A serving robot's front battery lies on rubber buffers on the chassis plate. This part stands at each end of it and keeps it from sliding.

- Datum: the battery's end face and the top of the chassis plate. The battery is 181 mm wide, weighs 2.9 kg, and its underside is 10 mm above the plate.
- Leave 0.5 mm of play to the end face.
- The plate has two M4 threads, 56 mm apart about the battery's centreline, 13.5 mm out from the end face.
- Load: the robot hits a wall at 0.6 m/s and stops in 4 mm. That is 45 m/s², or 131 N from the battery.
- The front one must come off from above with the battery in place.
- Dry indoor space; 400 a year.

The battery has to be met above its underside, 10 mm up, and the screws lie outside its end. An angle does both: a wall against the battery and a foot pointing away from it. I cut it from 2 mm mild steel and bend it once.

The wall is 30 mm high, so it covers the lowest 20 mm of the battery. The bend's outer radius of 4 mm stays below the battery, which therefore meets flat metal. With 131 N at the top edge the bend sees 3.9 N m. Over a width of 100 mm that is 3,930 / 67 = 59 MPa, well within S235.

The foot is 22 mm long and reaches 9 mm past the screws. The push tips the angle about that toe, so the two screws share 3,930 / 9 = 437 N. Their holes are 4.5 mm. Zinc plating is enough in a dry space.

The part in CadQuery (millimetres):

```python
"""End stop. One keeps the front battery off the motors; the other holds it in a sudden stop, and comes off to let it out.

The wall's face toward the battery lies on y = 0, 0.5 mm clear of the battery's end face; the foot stands on z = 0, the top of the plate."""

import cadquery as cq

END_STOP = (100, 22, 30)
END_STOP_T = 2
END_STOP_HOLES = (56, 13)
CLEAR = {3: 3.4, 4: 4.5, 5: 5.5, 6: 6.6, 8: 8.4}  # clearance holes


def elbow(leg, back, t, width):
    """A right-angle bend, centred on x = 0: outer corner on the x axis, one leg along +y, the other up +z."""
    return (
        cq.Workplane("YZ", origin=(-width / 2, 0, 0))
        .polyline([(0, 0), (0, back), (t, back), (t, t), (leg, t), (leg, 0)])
        .close()
        .extrude(width)
        .edges("|X")
        .edges(cq.selectors.NearestToPointSelector((0, 0, 0)))
        .fillet(2 * t)
        .edges("|X")
        .edges(cq.selectors.NearestToPointSelector((0, t, t)))
        .fillet(t)
    )


width, foot, height = END_STOP
stop = (
    elbow(foot, height, END_STOP_T, width)
    .copyWorkplane(cq.Workplane("XY", origin=(0, END_STOP_HOLES[1], END_STOP_T)))
    .rarray(END_STOP_HOLES[0], 1, 2, 1)
    .hole(CLEAR[4], END_STOP_T)
)

result = stop
```
